- Covers the solder joints under a motor's cable connector, which lies in an open channel of the metal housing.
- Datum: the channel's open front as x = 0, its middle as y = 0, its floor as z = 0.
- Channel: 17.5 mm wide at the floor and wider above; a step at x = 9.1 mm.
- Circuit board above: underside at z = 2.8 mm, 1 mm thick, 17 mm wide, front edge at x = 1.1 mm. It has two 1.5 mm holes at x = 3.5 mm, y = ±6 mm. The connector lies on top of it, with its underside at z = 3.8 mm, and reaches forward to x = 0.
- Six soldered posts at x = 7.6 mm, 2.5 mm apart, reach down to z = 1.3 mm. They carry 24 V and mustn't touch metal or fingers.
- It bears no load, but mustn't slide out or press on the board.
- Up to 85 °C; 200,000 needed a year.

This is a small tray between live joints and a metal floor, so it is moulded in an insulating plastic, flame-retardant PBT. It is 17.2 mm wide and 8.8 mm long, and fits the channel with a little play all round.

The floor is 0.9 mm thick and leaves 0.4 mm under the posts. The side walls end at 2.6 mm, 0.2 mm below the board, so the tray never lifts it. The front wall goes on to 3.6 mm and covers most of the board's edge from outside. The rear is open, since nothing can be touched there.

Two 1.3 mm pegs enter the board's holes by 0.8 mm and keep the tray from sliding out. They need no glue or screw, because board and floor shut the tray in. The outside has 0.5° of draft and the inside corners are rounded.

The model, in build123d:

```python
"""Header cradle. A tray under the board's tongue that covers the header's solder joints; x = 0 is its front."""

from build123d import *

LEAD_IN = 0.3
LEDGE_X = -33.3
LEDGE_FLOOR = 1.4
MOULD_DRAFT = 0.5
STUD_D = 1.3
Z_BOARD = 4.2
BOARD_T = 1.0
CRADLE_W, CRADLE_WALL, CRADLE_PLAY, CRADLE_BACK_X, CRADLE_PEG_X, CRADLE_PEG_Y = 17.2, 0.9, 0.2, -24.5, -29.8, 6.0
ON_BASE = (Align.CENTER, Align.CENTER, Align.MIN)
FROM_CORNER = (Align.MIN, Align.CENTER, Align.MIN)


def cradle_size():
    return CRADLE_BACK_X - LEDGE_X, Z_BOARD - LEDGE_FLOOR - CRADLE_PLAY


length, height = cradle_size()
with BuildPart(mode=Mode.PRIVATE) as hollow:
    with Locations((CRADLE_WALL, 0, CRADLE_WALL)):
        Box(2 * length, CRADLE_W - 2 * CRADLE_WALL, 2 * height, align=FROM_CORNER)
    fillet(hollow.edges(), CRADLE_WALL / 2)
with BuildPart() as cradle:
    with BuildSketch():
        Rectangle(length, CRADLE_W, align=(Align.MIN, Align.CENTER))
    extrude(amount=height + BOARD_T, taper=MOULD_DRAFT)
    with Locations((CRADLE_WALL, 0, height)):
        Box(length, 2 * CRADLE_W, BOARD_T, align=FROM_CORNER, mode=Mode.SUBTRACT)
    add(hollow.part, mode=Mode.SUBTRACT)
    # Two pegs stand in the board
    with Locations(*[(CRADLE_PEG_X - LEDGE_X, s * CRADLE_PEG_Y, CRADLE_WALL) for s in (-1, 1)]):
        Cylinder(STUD_D / 2, height - CRADLE_WALL + BOARD_T, align=ON_BASE)
    pegs = cradle.edges().filter_by(GeomType.CIRCLE).filter_by(lambda e: abs(e.radius - STUD_D / 2) < 0.01).group_by(Axis.Z)
    fillet(pegs[0] + pegs[-1], LEAD_IN)

result = cradle.part
```
